A racing quadcopter needs a cover that also carries its camera, antenna and tail light. Datum: centre of the frame plate's top, nose toward -x, left toward -y; mm.

- Plate: 2 thick, M2 clearance holes at ±16.4, ±7.6; 1.5 locating holes at (18.8, 6.4) and (-18.8, -6.4).
- Rotor axes at ±38.2, ±36; tips sweep 31.4 radius, 13 to 18 up.
- Boards: 27.2 x 28 with 5 mm corner radii, its top 4.6 up; 25 x 26 with 3 mm radii, 11.2 up; 24.6 square with 2.4 mm radii, 15.5 up. Their screws at ±10, ±10 end 18 up. The lowest board has a tongue 10.2 wide that reaches x 19.2.
- Camera: pivots crosswise at x -4.8, z 29.5, in a cradle 16.4 wide. Its 11 mm lens head spans 5.8 to 9.2 forward. The cradle's lip reaches 8.25 above the lens axis, its front 1.3 behind the pivot. Tilt 15 to 55 degrees, stopped at both ends, clamped from outside.
- Antenna: 4 diameter, leaning back 45 degrees behind the camera. Its 3.1 neck passes inside, where a collar 4.4 in diameter and 2 long takes a pull.
- Light board: 10 x 15 x 1, facing aft, 17.8 up.
- Left side: micro USB at x 2.6, z 12.5; button at x -4.8, z 9.3.
- Wires enter along four arms at 43.3 degrees, three of 1.2 side by side on each, and at the tail, where the battery lead's cable tie stands under the rim, 7.9 wide and 6 high.

3,000 a year; it will crash.

The blade tips set the width. Half an ellipsoid, 43.4 x 36 x 44 mm, passes them by about 2.3 mm and still covers the boards. Polycarbonate bears crashes, and moulding forms the mounts in one piece with the 1.2 mm wall.

At the pivot's height the dome is wider than the cradle. A hollow in each flank brings the wall in to 8.2 mm from the middle, where a screw can clamp the cradle with its head sunk out of harm. Two fins in the crown stop the tilt.

Inside features run on up into the dome with 0.7 degrees of draft, so one core draws out downward. Slides form the flanks, lens collar and tail window.

Four bosses take screws from below, and two pegs locate the rim. Grooves on the rear bosses, open below, take the light board, and silicone holds it in them. The antenna's slanted socket is drilled after moulding, at 3.9 mm, to grip the 4 mm antenna.

The part in FreeCAD (millimetres):

```python
"""Canopy. The origin lies 4 mm under the centre of the plate's top, which is at z = DECK."""

import math
import FreeCAD as App
import Part
from FreeCAD import Vector

M2_CLEAR = 2.2
FORMING_PITCH = 0.6
BOSS_PILOT = 1.75
WHEELBASE, ARM_ANGLE = 105, 43.3  # the X is a little longer than wide
ARM_L = WHEELBASE / 2
PLATE_T = 2.0
GRIP = (8, 14, 2)
PLATE_Z = GRIP[2]
DECK = PLATE_Z + PLATE_T
ROTORS = [  # name; side in x, y; hand (1 anticlockwise); where the first blade and the first spoke stand
    ("rear right", 1, 1, 1, -172, 8),
    ("front right", -1, 1, -1, 136, 136),
    ("rear left", 1, -1, -1, 20, 20),
    ("front left", -1, -1, 1, -64, -64),
]
DOME_X, DOME_Y, DOME_Z, DOME_CENTRE = 21.7, 18, 45.7, DECK - 1.7  # half axes; the centre lies under the rim, for draft
WALL, DRAFT = 1.2, 0.7
TAPER = math.tan(math.radians(DRAFT))
COLLAR_X, COLLAR_Z, COLLAR_TILT = -12.9, DECK + 34.3, 32
COLLAR = [(0, 10.5, 10.5, 7.4), (1, 11.2, 10.9, 7.55), (2, 12, 11.6, 7.85), (3, 12.8, 12.6, 8.3), (4, 13.5, 13.8, 8.8), (5, 14, 15, 9.3)]  # depth; up; down; half width
EYE = (9.4, 6.6)  # half axes of the lens opening
PIVOT_X, PIVOT_Z = -4.8, DECK + 29.5
HOLLOW_LEAN = 46
HOLLOW = [(9.4, 7.6, 3.7), (9.8, 8.5, 4.5), (10.8, 9.1, 5.3), (12.5, 9.5, 6.1), (14.5, 9.7, 6.8), (16.6, 9.9, 7.4)]  # y; half axes
HOLLOW_STEP = [(11.1, 8.0, 5.2), (11.4, 8.9, 6.1), (12.2, 9.1, 6.3), (13.6, 9.3, 6.4)]  # a crescent step in its lower wall
HOLLOW_BLEND, COLLAR_BLEND = 1.2, 1.5
FLOOR_Y = HOLLOW[0][0]
STOP_W, STOP_GAP, STOP_BITE, STOP_TOOTH = 1, 1.8, 0.7, 1.3  # two fins in the crown end the tilt
USB_X, USB_Z, USB_SLOT = 2.6, DECK + 12.5, (11, 6, 1.6)  # the micro USB socket stands in it, so a plug's grip of 10.6 x 8.5 stays outside
USB_WAY = (8.2, 15.9)  # a shallow groove up to the slot lets the canopy down past the socket: width; its floor's y
BOOT_X, BOOT_Z, BOOT_D = -4.8, DECK + 9.3, 3
WIRE_NOTCH = (4.6, 2.4)
LEAD_NOTCH = (9.4, 6.4)
BOSS_X, BOSS_Y, BOSS_W, BOSS_HOLE = 16.4, 7.6, 4, 11
PEG_X = 18.8
PEG_Y = 6.4
PEG_D = 1.4
PEG_H = 1.5
LIGHT_Z, LIGHT_WINDOW = DECK + 17.8, (11, 5.6, 1.5)
KEEPER_Z, KEEPER_Y, KEEPER_T, KEEPER_PLAY = DECK + 18.3, 6.5, 1.2, 0.1  # a groove on each rear boss takes an end of the light board
ANTENNA_X, ANTENNA_Z, ANTENNA_LEAN = 15.6, DECK + 29.8, 45
ANTENNA_IN, ANTENNA_HOLE = 3.5, 3.9  # a socket grips the heat-shrink, and its floor takes a push
ANTENNA_NECK_HOLE = 3.2
ANTENNA_COLLAR_L = 2
DRILL_POINT = 118
ANTENNA_FOOT = ANTENNA_IN + WALL + ANTENNA_COLLAR_L
TILT, TILT_DOWN, TILT_UP = 30, 15, 25
CAMERA_W = 14
LENS_D = 11
LENS_FRONT = 9.2
LENS_HEAD_L = 3.4
LENS_BEVEL = 0.4
CRADLE_L = 4.8
LIP_T = 1.1
LIP_REACH = CAMERA_W / 2 + 0.15
CAMERA_FACE = -CRADLE_L / 2
LIGHT = (10, 15, 1.0, 1.5)


def polar(r, angle):
    return r * math.cos(math.radians(angle)), r * math.sin(math.radians(angle))


def corners(x, y):
    return [(sx * x, sy * y) for _, sx, sy, *_ in ROTORS]


def at(x, y, z):
    return App.Placement(Vector(x, y, z), App.Rotation())


def frame(origin, x_dir, z_dir):
    """A placement whose x and z axes point these ways."""
    return App.Placement(Vector(*origin), App.Rotation(Vector(*x_dir), Vector(), Vector(*z_dir), "ZXY"))


def place(shape, placement):
    return shape.transformed(placement.toMatrix())


def loft(sections):
    """A smooth solid through the sections, of degree 8 at most."""
    return Part.makeLoft(sections, True, False, False, 8)


MOTOR_X, MOTOR_Y = polar(ARM_L, ARM_ANGLE)
ARMS = [math.degrees(math.atan2(y, x)) for x, y in corners(MOTOR_X, MOTOR_Y)]
BOSSES = corners(BOSS_X, BOSS_Y)
PEGS = [(side * PEG_X, side * PEG_Y) for side in (1, -1)]
COLLAR_PLANE = App.Placement(Vector(COLLAR_X, 0, COLLAR_Z), App.Rotation(Vector(0, 1, 0), COLLAR_TILT - 90))
ANTENNA_PLANE = App.Placement(Vector(ANTENNA_X, 0, ANTENNA_Z), App.Rotation(Vector(0, 1, 0), ANTENNA_LEAN))


def turned(points):
    """A solid of revolution about z, from its (radius, height) outline."""
    outline = [Vector(r, 0, z) for r, z in points]
    return Part.Face(Part.makePolygon(outline + outline[:1])).revolve(Vector(0, 0, 0), Vector(0, 0, 1), 360)


def egg(inset):
    """The dome's ellipsoid, from the rim up."""
    low = math.degrees(math.asin((DECK - DOME_CENTRE) / (DOME_Z - inset)))
    ball = Part.makeSphere(1, Vector(0, 0, 0), Vector(0, 0, 1), low, 90, 360)
    return ball.transformGeometry(App.Matrix(
        DOME_X - inset, 0, 0, 0,
        0, DOME_Y - inset, 0, 0,
        0, 0, DOME_Z - inset, DOME_CENTRE,
        0, 0, 0, 1))


def flank(side, y, x=PIVOT_X, z=PIVOT_Z):
    """A plane on the left (-1) or right (1) flank that faces outward."""
    return frame((x, side * y, z), (1, 0, 0), (0, side, 0))


def hollow_point(a, b, facing):
    """Where the hollow's leaning ellipse faces that way, as x and z from the pivot."""
    u, v = polar(1, facing - HOLLOW_LEAN)
    size = math.hypot(a * u, b * v)
    return App.Rotation(Vector(0, 0, 1), HOLLOW_LEAN).multVec(Vector(a * a * u / size, b * b * v / size, 0))


def hollow(side, rows):
    """The eye-shaped dish round a pivot screw."""
    x, z = polar(1, HOLLOW_LEAN)
    return loft([place(oval(a, b)(0), frame((PIVOT_X, side * y, PIVOT_Z), (x, 0, z), (0, side, 0))) for y, a, b in rows])


def cheek(side):
    """The wall behind a hollow. It runs on up into the dome, so that the core comes out."""
    rise, lean, sections = 25, TAPER, []
    for y, a, b in HOLLOW:
        y -= WALL * (HOLLOW[-1][0] - y) / (HOLLOW[-1][0] - FLOOR_Y)
        bowl = [hollow_point(a + WALL, b + WALL, 182 + k * 22) for k in range(9)]
        tops = [bowl[-1] + Vector(2 * rise * lean, rise, 0), bowl[0] + Vector(-2 * rise * lean, rise, 0)]
        points = [Vector(PIVOT_X + p.x, side * (y - p.y * lean), PIVOT_Z + p.y) for p in bowl + tops]
        curve = Part.BSplineCurve()
        curve.interpolate(Points=points[:9], InitialTangent=Vector(1, side * lean * 28, -28), FinalTangent=Vector(1, -side * lean * 28, 28))
        lines = [Part.LineSegment(p, q).toShape() for p, q in zip(points[8:], points[9:] + points[:1])]
        sections.append(Part.Wire([curve.toShape(), *lines]))
    return loft(sections)


def cutter(plane, shape, start, end, taper=1.0):
    """A drafted core through the wall: shape lies on the plane, start is outside and end inside."""
    return loft([place(shape(depth * math.tan(math.radians(taper))), plane * at(0, 0, depth)) for depth in (start, end)])


def rounded(width, height, r):
    """A rectangle with round corners, about the origin."""
    arcs, edges = [], []
    for k, (sx, sy) in enumerate([(1, 1), (-1, 1), (-1, -1), (1, -1)]):
        centre = Vector(sx * (width / 2 - r), sy * (height / 2 - r), 0)
        arcs.append([centre + Vector(*polar(r, 90 * k + turn), 0) for turn in (0, 45, 90)])
    for arc, following in zip(arcs, arcs[1:] + arcs[:1]):
        edges += [Part.Arc(*arc).toShape(), Part.LineSegment(arc[2], following[0]).toShape()]
    return Part.Wire(edges)


def window(size):
    return lambda more: rounded(size[0] + 2 * more, size[1] + 2 * more, size[2] + more)


def round_hole(d):
    return lambda more: Part.Wire([Part.Circle(Vector(0, 0, 0), Vector(0, 0, 1), d / 2 + more).toShape()])


def oval(a, b):
    return lambda more: Part.Wire([Part.Ellipse(Vector(0, 0, 0), a + more, b + more).toShape()])


def block(x0, y0, x1, y1):
    return lambda more: Part.makePolygon([
        Vector(x0 - more, y0 - more, 0), Vector(x1 + more, y0 - more, 0),
        Vector(x1 + more, y1 + more, 0), Vector(x0 - more, y1 + more, 0),
        Vector(x0 - more, y0 - more, 0)])


NOSE_PLANE = frame((COLLAR_X, 0, COLLAR_Z + 0.2), (0, 0, 1), (-1, 0, 0))  # the opening's sill lies level, for its slide
TAIL_PLANE = frame((DOME_X - 2 * WALL, 0, LIGHT_Z), (0, 1, 0), (1, 0, 0))


def canopy_skin():
    """The outer body, with each opening sunk into it."""
    collar = loft([place(oval((up + down) / 2, half)(0), COLLAR_PLANE * at((up - down) / 2, 0, -depth)) for depth, up, down, half in COLLAR])
    eye = cutter(COLLAR_PLANE, oval(*EYE), 3, -4.3)
    nose = cutter(NOSE_PLANE, oval(EYE[0] * math.cos(math.radians(COLLAR_TILT)), EYE[1] - 0.03), 12, -12)
    openings = [
        eye.common(nose),
        cutter(flank(-1, DOME_Y - WALL, USB_X, USB_Z), window(USB_SLOT), 3, -4),
        cutter(flank(-1, DOME_Y - WALL, BOOT_X, BOOT_Z), round_hole(BOOT_D), 3, -4),
        cutter(TAIL_PLANE, window(LIGHT_WINDOW), 3, -4),
        *(cutter(flank(side, FLOOR_Y), round_hole(M2_CLEAR), 1, -2, taper=0) for side in (1, -1)),
    ]
    dishes, steps = ([hollow(side, rows) for side in (1, -1)] for rows in (HOLLOW, HOLLOW_STEP))

    def height(point):
        """How far a point stands out from the collar's front."""
        return COLLAR_PLANE.inverse().multVec(point).z

    skin = egg(0)
    for dish in dishes:
        skin = skin.cut(dish)
    dome = max(skin.Faces, key=lambda face: face.Area)
    outer = dome.OuterWire
    skin = skin.makeFillet(HOLLOW_BLEND, [edge for wire in dome.Wires if not wire.isSame(outer) for edge in wire.Edges])

    # the collar's flank meets the dome along the edges that stay clear of its front
    skin = skin.fuse(collar)
    flare = next(face for face in skin.Faces if not isinstance(face.Surface, Part.Plane)
                 and any(abs(height(vertex.Point)) < 1e-4 for vertex in face.Vertexes))
    skin = skin.makeFillet(COLLAR_BLEND, [edge for edge in flare.Edges if all(height(vertex.Point) < -0.1 for vertex in edge.Vertexes)])

    for opening in (*steps, *openings):
        skin = skin.cut(opening)
    rim = max((face for face in skin.Faces if isinstance(face.Surface, Part.Plane)), key=lambda face: height(face.CenterOfMass))
    return skin.makeFillet(0.35, rim.OuterWire.Edges)


def stop_fins():
    """Each ends in a tooth: the lens meets its front at full tilt, the cradle's lip its back at the least."""
    def corner(tilt, up, along):
        return Vector(PIVOT_X, 0, PIVOT_Z) + App.Rotation(Vector(0, 1, 0), tilt - 90).multVec(Vector(up, 0, along))

    front = corner(TILT + TILT_UP, math.sqrt(LENS_D ** 2 - STOP_GAP ** 2) / 2, LENS_FRONT - LENS_HEAD_L + LENS_BEVEL)
    back = corner(TILT - TILT_DOWN - 15 + 15, LIP_REACH + LIP_T - STOP_BITE, CAMERA_FACE + LIP_T)
    fin = cutter(at(0, 0, back.z), block(front.x + 0.02, -STOP_W / 2, DOME_X, STOP_W / 2), 0, DECK + DOME_Z - back.z, DRAFT)
    heel = back.x - 0.02
    behind = [(heel - TAPER, -1), (heel + STOP_TOOTH * TAPER, STOP_TOOTH), (DOME_X + 1, STOP_TOOTH), (DOME_X + 1, -1), (heel - TAPER, -1)]
    relief = Part.Face(Part.makePolygon([Vector(x, -STOP_W, back.z + z) for x, z in behind])).extrude(Vector(0, 2 * STOP_W, 0))
    fin = fin.cut(relief)
    return [fin.translated(Vector(0, side * (STOP_GAP + STOP_W) / 2, 0)) for side in (1, -1)]


def keepers():
    """On each rear boss, a lip that reaches round the light board's end and runs on up into the dome."""
    back, edge = BOSS_X - BOSS_W / 2 - (KEEPER_Z - DECK) * TAPER, LIGHT[1] / 2 + KEEPER_PLAY
    slot = LIGHT[2] + 2 * KEEPER_PLAY
    lip = cutter(at(0, 0, KEEPER_Z), block(back - slot - KEEPER_T, KEEPER_Y, back + WALL, edge + KEEPER_T), 0, DOME_Z / 2, DRAFT)
    groove = cutter(at(0, 0, KEEPER_Z), block(back - slot, 0, back, edge + KEEPER_PLAY), 0, LIGHT_Z + LIGHT[0] / 2 - KEEPER_Z, -DRAFT)
    keeper = lip.cut(groove)
    return [keeper, keeper.mirror(Vector(0, 0, 0), Vector(0, 1, 0))]


def antenna_boss():
    """The wall round the antenna's socket. It runs on up into the dome, so that the core comes out."""
    r, floor, rise = ANTENNA_HOLE / 2 + WALL, ANTENNA_PLANE * at(0, 0, -ANTENNA_IN - WALL), 15
    upright = floor * App.Placement(Vector(0, 0, 0), App.Rotation(Vector(0, 1, 0), -90))
    boss = place(Part.makeCylinder(r, 2 * ANTENNA_IN), floor)
    ends = ((0, 0), (rise, rise * TAPER))
    boss = boss.fuse(loft([place(round_hole(2 * r)(more), at(0, 0, z) * floor) for z, more in ends]))
    boss = boss.fuse(loft([place(block(0, -r - more, 2 * ANTENNA_IN, r + more)(0), at(0, 0, z) * upright) for z, more in ends]))
    return boss.removeSplitter()


def notch(angle, width, height, length):
    """A way out through the rim, with leaning sides and round upper corners."""
    r, side = 0.8, 86
    x = width / 2 - height / math.tan(math.radians(side)) - r * math.tan(math.radians(side / 2))
    arc = [(x + dx, height - r + dy) for dx, dy in (polar(r, turn) for turn in (90 - side, 90 - side / 2, 90))]
    right = [Vector(u, v, 0) for u, v in arc]
    left = [Vector(-u, v, 0) for u, v in reversed(arc)]
    foot_right, foot_left = Vector(width / 2, 0, 0), Vector(-width / 2, 0, 0)
    outline = Part.Wire([
        Part.LineSegment(foot_left, foot_right).toShape(),
        Part.LineSegment(foot_right, right[0]).toShape(),
        Part.Arc(*right).toShape(),
        Part.LineSegment(right[2], left[0]).toShape(),
        Part.Arc(*left).toShape(),
        Part.LineSegment(left[2], foot_left).toShape(),
    ])
    plane = frame((*polar(DOME_Y - WALL, angle), DECK), (*polar(1, angle + 90), 0), (*polar(1, angle), 0))
    return place(Part.Face(outline).extrude(Vector(0, 0, length)), plane)


def canopy_room():
    """What the core forms: the inside between cheeks and bosses, the screw holes, and the notches for the wires."""
    room, walls, reach = egg(WALL), [cheek(1), cheek(-1), *stop_fins(), *keepers(), antenna_boss()], 10
    sill = USB_Z - USB_SLOT[1] / 2 + 0.1
    for x, y in corners(BOSS_X + (reach - BOSS_W) / 2, BOSS_Y):
        walls.append(cutter(at(x, y, DECK), window((reach, BOSS_W, 0.6)), 0, PIVOT_Z, DRAFT))
    for tool in walls:
        room = room.cut(tool)
    forms = [cutter(at(USB_X, reach / 2 - USB_WAY[1], sill), window((USB_WAY[0], reach, 0.5)), 0, DECK - sill, -DRAFT)]
    for x, y in BOSSES:
        forms.append(Part.makeCone(BOSS_PILOT / 2 + 0.03, BOSS_PILOT / 2 - 0.08, BOSS_HOLE, Vector(x, y, DECK)))
        forms.append(Part.makeCone(M2_CLEAR / 2, BOSS_PILOT / 2, FORMING_PITCH, Vector(x, y, DECK)))
    for angle, (width, height) in [*((angle, WIRE_NOTCH) for angle in ARMS), (0, LEAD_NOTCH)]:
        forms.append(notch(angle, width, height, reach / 2 + 1))
    return room.fuse(forms).removeSplitter()


def antenna_seat(*diameters):
    """The cone that the drill's point leaves in the socket, as (radius, height) at these diameters."""
    return [(d / 2, -ANTENNA_IN - (ANTENNA_HOLE - d) / 2 / math.tan(math.radians(DRILL_POINT / 2))) for d in diameters]


def pegs():
    pair = []
    for x, y in PEGS:
        peg = Part.makeCone(PEG_D / 2 - PEG_H * TAPER, PEG_D / 2, PEG_H, Vector(x, y, DECK - PEG_H))
        pair.append(peg.makeChamfer(0.3, [edge for edge in peg.Edges if edge.CenterOfMass.z < DECK - PEG_H + 0.01]))
    return pair


skin, room, pair = canopy_skin(), canopy_room(), pegs()
socket = turned([(0, ANTENNA_IN), (ANTENNA_HOLE / 2, ANTENNA_IN), *antenna_seat(ANTENNA_HOLE, ANTENNA_NECK_HOLE), (ANTENNA_NECK_HOLE / 2, -ANTENNA_FOOT), (0, -ANTENNA_FOOT)])
canopy = skin.cut(room)
canopy = canopy.cut(place(socket, ANTENNA_PLANE))
canopy = canopy.fuse(pair).removeSplitter()

result = canopy
Part.show(result)
```
